Needed: 200,000 a year of a double gear for the middle of a small toy drive. It takes the motion from one neighbour and slows it for the next. Positions x are along its axis, from the case's middle.

- Fixed 2 mm steel pin; the gear turns freely at about 970 rpm, greased.
- The case holds it between faces at x 0.6 and x 9.0.
- Driven by an acetal pinion: 10 teeth, module 0.5, shift +0.3, from x −2.85 to 4, shaft 9.95 mm away. Reduction 3:1.
- Drives an acetal wheel: 36 teeth, module 0.5, shift −0.3, from x 5.8 to 8.2, shaft 11.45 mm away. Reduction 3.6:1.
- That wheel's hub, up to 6.6 mm across, fills the rest of its shaft.
- Torque: up to 30 mN m for a moment if the train jams.

The ratios leave one choice of teeth: 30 for the wheel and 10 for the pinion. Shifts of −0.3 and +0.3 match the neighbours and strengthen the small pinion's roots.

The wheel lies at x 0.8 to 3.2, inside the driving pinion's length. Its tips are 15.7 mm across and pass the next shaft's hub with about 0.3 mm to spare. From there the pinion runs to x 8.8 and covers the next wheel with room at both sides. Overall the gear is 8 mm long, in a space of 8.4.

A jam is the hardest case. 30 mN m on a 2.5 mm pitch radius is 12 N, and over 2.4 mm of tooth that makes about 33 MPa. PA6 bears this for a moment, bends before it breaks, and runs quietly against acetal.

Injection moulding forms teeth and bore in one pull. The bore is 2.1 mm, with a lead-in at the wheel's end for the pin.

The part in CadQuery (millimetres):

```python
"""Second gear, drawn along z: the brief's x is z here, from the same origin."""

import math
import cadquery as cq

LEAD = 0.3  # the bore's lead-in, at its lower end
MODULE, SHIFT, BACKLASH = 0.5, 0.3, 0.06
PINION_TEETH = 10
SECOND_TEETH = 30
GEAR_PLAY = 0.1
SECOND_X = (0.8, 3.2, 8.8)
PIN_D = 2


def polar(r, degrees):
    return r * math.cos(math.radians(degrees)), r * math.sin(math.radians(degrees))


def spur(plane, teeth, shift, phase=0.0):
    """Involute teeth of 20 degrees, as arcs; phase in pitches."""
    pitch = MODULE * teeth / 2
    base = pitch * math.cos(math.radians(20))
    root = pitch + MODULE * (shift - 1.25)
    tip = pitch + MODULE * min(1 + shift, 1.2)
    middle = (2 * base + tip) / 3
    step = 360 / teeth

    def involute(r):
        return math.sqrt((r / base) ** 2 - 1) - math.acos(base / r)

    def half(r):
        thickness = MODULE * (math.pi / 2 + 2 * shift * math.tan(math.radians(20))) - BACKLASH
        return math.degrees(thickness / (2 * pitch) + involute(pitch) - involute(r))

    outline = plane
    for k in range(teeth):
        mid = (k + phase) * step
        foot = polar(root, mid - half(base))
        outline = outline.lineTo(*foot) if k else outline.moveTo(*foot)
        outline = (
            outline.lineTo(*polar(base, mid - half(base)))
            .threePointArc(polar(middle, mid - half(middle)), polar(tip, mid - half(tip)))
            .lineTo(*polar(tip, mid + half(tip)))
            .threePointArc(polar(middle, mid + half(middle)), polar(base, mid + half(base)))
            .lineTo(*polar(root, mid + half(base)))
        )
    return outline.close()


back, top, end = SECOND_X

# A pinion has a tooth on +x; a wheel has a gap on -x.
wheel = spur(cq.Workplane("XY", origin=(0, 0, back)), SECOND_TEETH, -SHIFT, 0.5).extrude(top - back)
pinion = spur(cq.Workplane("XY", origin=(0, 0, top)), PINION_TEETH, SHIFT).extrude(end - top)

bore_r = (PIN_D + GEAR_PLAY) / 2
bore = (
    cq.Workplane("XZ")
    .polyline([(0, back), (bore_r + LEAD, back), (bore_r, back + LEAD), (bore_r, end), (0, end)])
    .close()
    .revolve(360, (0, 0), (0, 1))
)

result = wheel.union(pinion).cut(bore)
```
